The lower end of a lamp's sliding pole needs a bearing inside the stem, which also stops the pole from being pulled out.

- The pole is 12 mm across, with an M10 × 1 thread in its lower end.
- A brass plug screws in there from below. Its head is 14.6 mm across, its shank M10.
- The stem's bore is 15 mm, smooth steel.
- Above the plug's head, 147 mm of bore is free up to a fixed plastic guide, 12.15 mm in bore. The pole needs at least 90 mm of travel within that.
- The fixed guide reaches 14.25 mm further up and has 0.15 mm of play. The lamp's top is 1,155 mm above it at full height and may have 5 mm of free play once the pole is locked in the guide.
- Lifting the lamp by its pole loads the stop with 40 N.
- The bearing gets no upkeep; 1,500 a year.

Every millimetre of sleeve steadies the pole and costs a millimetre of travel. At 45 mm it leaves 147 − 45 = 102 mm. The bearings then span 59 mm, and 0.15 mm of play becomes 0.15 / 59 × 1,155 = 3 mm at the top.

Acetal runs dry on steel. The outside is 14.85 mm for the 15 mm bore, and the inside is 12 mm, snug on the pole. A 2 mm floor with a 10.5 mm hole lies between the pole's end and the plug's head, so the plug holds the sleeve without glue.

The upper rim is the stop. After its 0.4 mm lead-in it has 44 mm² of face, so 40 N gives under 1 MPa. The sleeve is turned and bored from rod in one set-up: a long running fit cannot take a mould's draft.

CAD program (FreeCAD, mm):

```python
"""Stop sleeve. Lower bearing of the pole, and its stop upward; the stop plug clamps its floor to the pole's end"""

import FreeCAD as App
import Part
from FreeCAD import Vector

TUBE_BORE = 15
PLAY = 0.15  # of the pole in both its bearings
LEAD_IN = 0.4
POLE_D = 12
SLEEVE_D, SLEEVE_L, SLEEVE_FLOOR = TUBE_BORE - PLAY, 45, 2
LAMP_HOLE = 10.5

sleeve = Part.makeCylinder(SLEEVE_D / 2, SLEEVE_L)
lamp_hole = Part.makeCylinder(LAMP_HOLE / 2, SLEEVE_L)
pole_bore = Part.makeCylinder(POLE_D / 2, SLEEVE_L - SLEEVE_FLOOR, Vector(0, 0, SLEEVE_FLOOR))
lead_in = Part.makeCone(POLE_D / 2, POLE_D / 2 + LEAD_IN, LEAD_IN, Vector(0, 0, SLEEVE_L - LEAD_IN))

result = sleeve.cut(pole_bore).cut(lamp_hole).cut(lead_in).removeSplitter()
Part.show(result)
```
